This part mounts the front optics on the telescope of a surveying instrument. Distances run forward from the telescope body's front face.

- Body: 42 mm bore; four M2 threads on a 24 mm radius at 45 degrees; a 3 mm hole for a laser beam, 24 mm above the axis.
- Objective: 40 mm across, 4.5 thick at its edge, 38 clear. Its rear rim lies 1 mm behind the face. A ring with an M42 × 0.5 thread, 3.8 mm long, holds it.
- Front glass: 54 × 2.5 mm, with its inner face at 13.5 mm. A 6 mm prism hangs from its middle.
- A 4 mm mirror prism turns the beam toward that prism; it needs a flat seat over the beam hole.
- Lens and glass must share one axis within hundredths.
- Room: 62 mm across, 21 mm forward.
- IP65, -20 to +50 °C; 3,000 a year.

Lens seat, thread and window seat must be true to each other, so I turn them in one chucking from brass tube. Brass cuts a clean 0.5 mm thread, and an aluminium ring won't seize in it.

A 42 mm spigot finds the body's bore, and the lens sits in it, 1 mm behind the face, on a ledge with a 38 mm opening. Its seat is 40.06 mm across. From 20 to -20 °C brass closes on the glass by about 0.02 mm, so the lens is never pinched. The seat is 4 mm deep and the lens 4.5 thick, so the ring presses on glass and not on brass.

A flat shoulder at 7.5 mm carries the four screw heads and the mirror prism, with the beam hole through it. The next 6 mm stay open for both prisms. The front glass then lies in a 54.06 mm recess, 5.5 mm deep, so the rim stands 3 mm ahead of it as a guard. A 54.4 mm recess would leave the glass 0.2 mm of play each way, where hundredths are asked. This one leaves 0.03 mm each way, and brass closes on the glass by only 0.03 mm across at -20 °C. Outside, the cell is 58 mm across and 19 mm long.

CAD program (FreeCAD, mm):

```python
"""Objective cell. z runs forward from the telescope's tilt axis, with the body's front face at z = 48.5; up is -y."""

import math
import FreeCAD as App
import Part
from FreeCAD import Vector


def sin(degrees):
    return math.sin(math.radians(degrees))


def cos(degrees):
    return math.cos(math.radians(degrees))


def around(radius, count, start=0):
    """Places evenly spaced on a circle."""
    return [(radius * cos(start + k * 360 / count), radius * sin(start + k * 360 / count)) for k in range(count)]


CLEAR = {2: 2.4, 2.2: 2.5, 2.5: 2.9, 2.9: 3.3, 3: 3.4}
SCOPE_PAD = 48.5
CELL_PILOT, CELL_SCREWS, CELL_SHOULDER, CELL_END = 42, around(24, 4, 45), 56, 67.5
BEAM_Z, BEAM_HOLE, GLASS_Y = 24, 3, 62


def section(profile):
    """Half a turned piece, through corners (r, z); a third number is a chamfer."""
    corners = []
    for before, (r, z, *edge), after in zip(profile[-1:] + profile, profile, profile[1:] + profile[:1]):
        corner = Vector(r, 0, z)
        if edge:
            for near in (before, after):
                corners.append(corner + (Vector(near[0], 0, near[1]) - corner).normalize() * edge[0])
        else:
            corners.append(corner)
    return Part.Face(Part.makePolygon(corners + corners[:1]))


def turn(profile):
    return section(profile).revolve(Vector(0, 0, 0), Vector(0, 0, 1), 360)


def relief(r, z0, z1, depth):
    """The corners of a groove from z0 to z1 in a diameter of radius r."""
    return [(r, z0), (r - depth, z0), (r - depth, z1), (r, z1)]


def holes(z, spots, d, depth):
    """Holes down into the face at height z."""
    return [Part.makeCylinder(d / 2, depth, Vector(x, y, z - depth)) for x, y in spots]


OBJECTIVE_D, OBJECTIVE_SEAT, OBJECTIVE_EDGE, LENS_THREAD, GLASS_D = 40, 47.5, 4.5, 42, 54
LENS_RING_AT = OBJECTIVE_SEAT + OBJECTIVE_EDGE
OBJECTIVE_CELL = [(19, SCOPE_PAD - 2.5), (CELL_PILOT / 2 - 0.02, SCOPE_PAD - 2.5, 0.3),
                  (CELL_PILOT / 2 - 0.02, SCOPE_PAD), (29, SCOPE_PAD, 0.3), (29, CELL_END, 0.8),
                  (GLASS_D / 2 + 0.03, CELL_END, 0.4), (GLASS_D / 2 + 0.03, GLASS_Y),
                  (26.3, GLASS_Y), (26.3, CELL_SHOULDER), (LENS_THREAD / 2, CELL_SHOULDER),
                  *relief(LENS_THREAD / 2, LENS_RING_AT + 0.8, LENS_RING_AT - 0.5, -0.2)[:3],
                  (OBJECTIVE_D / 2 + 0.03, LENS_RING_AT - 0.5), (OBJECTIVE_D / 2 + 0.03, OBJECTIVE_SEAT), (19, OBJECTIVE_SEAT)]

cell = turn(OBJECTIVE_CELL)
cell = cell.cut(holes(CELL_SHOULDER, CELL_SCREWS, CLEAR[2], CELL_SHOULDER - SCOPE_PAD)
                + holes(CELL_SHOULDER, [(0, -BEAM_Z)], BEAM_HOLE, CELL_SHOULDER - SCOPE_PAD))

result = cell
Part.show(result)
```
